- Joins each end of a sensor crossbar to the upright beside it, 1.4 m up on a sweeper.
- Datum: the centre of the crossbar's closed end, which is a steel face 100 deep and 50 high.
- The upright's plate stands parallel to that face, 55 away. The two overlap from 5 ahead of the datum to 50 behind it, over the full 50 of height.
- The crossbar's end has a 9 mm vent hole, 32 behind the datum. Gas from welding must be able to escape through it.
- Worst load: somebody hangs on the middle of the bar with 1,000 N. The uprights stand 968 apart.
- Needed: 120 a year.

With both ends held, 1,000 N in the middle gives 1,000 × 0.968 / 8 = 121 N m at each end. A 30 × 30 × 3 mm box section has a section modulus of about 2,340 mm³ with its rounded corners, so it sees some 52 MPa. That is low for S235, and leaves room for poor welds and knocks.

The piece is a plain saw cut, 55 mm long, with no further work. It sits round the vent hole, so its hollow breathes into the crossbar while the second end is being welded. A solid bar would cover the hole.

The section is smaller than the 55 × 50 mm overlap, so there is a face to weld against all round. The narrowest strip is the 3 mm behind it on the crossbar's end.

CAD program (build123d, mm):

```python
"""Crossbar stub.

Drawn about its own middle, which lies 27.5 outward of the brief's datum and 32 behind it; x runs along the crossbar, y to the rear, z up.
"""

import math
from build123d import *

UPRIGHT_X = 484
CROSSBAR_HALF = 426
STUB = 30
CAP_T = 3
CUT = Mode.SUBTRACT


def plan(z=0):
    """Sketch plane for (x, y); it extrudes upward."""
    return Plane.XY.offset(z)


def side(x=0):
    """Sketch plane for (y, z); it extrudes to the left."""
    return Plane.YZ.offset(x)


def front(y=0):
    """Sketch plane for (x, z); it extrudes forward."""
    return Plane.XZ.offset(-y)


def outline(plane, corners, inset=0):
    """A face through corners (u, v), or (u, v, radius) where they are rounded."""
    points, runs = [Vector(*c[:2]) for c in corners], []
    for k, (p, c) in enumerate(zip(points, corners)):
        a, b = (points[k - 1] - p).normalized(), (points[(k + 1) % len(points)] - p).normalized()
        radius, half = c[2] if len(c) > 2 else 0, math.radians(a.get_angle(b)) / 2
        reach = radius / math.tan(half)
        runs.append((p + a * reach, p + (a + b).normalized() * (radius / math.sin(half) - radius), p + b * reach) if radius else (p,))
    edges = []
    for run, following in zip(runs, runs[1:] + runs[:1]):
        if len(run) == 3:
            edges.append(Edge.make_three_point_arc(*run))
        if (following[0] - run[-1]).length > 1e-6:
            edges.append(Edge.make_line(run[-1], following[0]))
    wire = Wire(edges)
    return plane * Face(wire.offset_2d(-inset) if inset else wire)


def rectangle(us, vs, radius=0):
    return [(us[0], vs[0], radius), (us[1], vs[0], radius), (us[1], vs[1], radius), (us[0], vs[1], radius)]


def slab(plane, corners, thickness, mode=Mode.ADD, inset=0):
    """Sketches an outline on the plane and extrudes it."""
    extrude(outline(plane, corners, inset), thickness, dir=plane.z_dir, mode=mode)


def block(xs, ys, zs, radius=0, along="z", mode=Mode.ADD):
    """A block between these bounds, its edges along one axis rounded."""
    xs, ys, zs = sorted(xs), sorted(ys), sorted(zs)
    plane, us, vs, ws = {"z": (plan(zs[0]), xs, ys, zs), "x": (side(xs[0]), ys, zs, xs), "y": (front(ys[1]), xs, zs, ys)}[along]
    slab(plane, rectangle(us, vs, radius), ws[1] - ws[0], mode)


def tube(width, height, wall, length):
    """Box section along x, about its middle."""
    block((-length / 2, length / 2), (-width / 2, width / 2), (-height / 2, height / 2), 2 * wall, "x")
    block((-length / 2, length / 2), (wall - width / 2, width / 2 - wall), (wall - height / 2, height / 2 - wall), wall, "x", CUT)


with BuildPart() as p:
    tube(STUB, STUB, 3, UPRIGHT_X - CROSSBAR_HALF - CAP_T)

result = p.part
```
